Two plastic gears with 1.24 mm bores spin on this fixed pin inside a small servo, of which 500,000 are built a year. The pin is pressed into two plastic seats of 1.18 mm bore: a blind one from z = 0 to 2.55 mm, and a socket from z = 11.3 to 12.6 that is pushed over its top end during assembly. At a rare stall one gear pulls it sideways with 36 N, centred at z = 9.1; the gears are greased, but the air can be humid.

Bending sets the temper of the wire. Taken as a beam between the seats, the pin sees 36 x 6.55 x 2.2 / 8.75 = 59 N mm, which on 1.2 mm diameter is 350 MPa. Soft 304 yields at about 215, so the wire has to be hard drawn. Stainless needs no plating against the humid air, and plating would disturb the fit.

The 1.2 mm diameter gives 0.02 of press in the seats and 0.04 of play in the gears, so one plain cylinder serves both without a step. A length of 12.4 mm leaves 0.2 free at the end of the socket, so the housing closes before the pin bottoms.

It is cut from wire and chamfered 0.15 mm at both ends in the header. The chamfers let the seats slide on without shaving. Centreless grinding then brings the diameter to size, and tumbling takes off the burrs.

The part in CadQuery (millimetres):

```python
"""Axle."""

import cadquery as cq

AXLE_D = 1.2
AXLE_LENGTH = 12.4
AXLE_CHAMFER = 0.15

result = (
    cq.Workplane("XY")
    .circle(AXLE_D / 2)
    .extrude(AXLE_LENGTH)
    .edges("%CIRCLE")
    .chamfer(AXLE_CHAMFER)
)
```
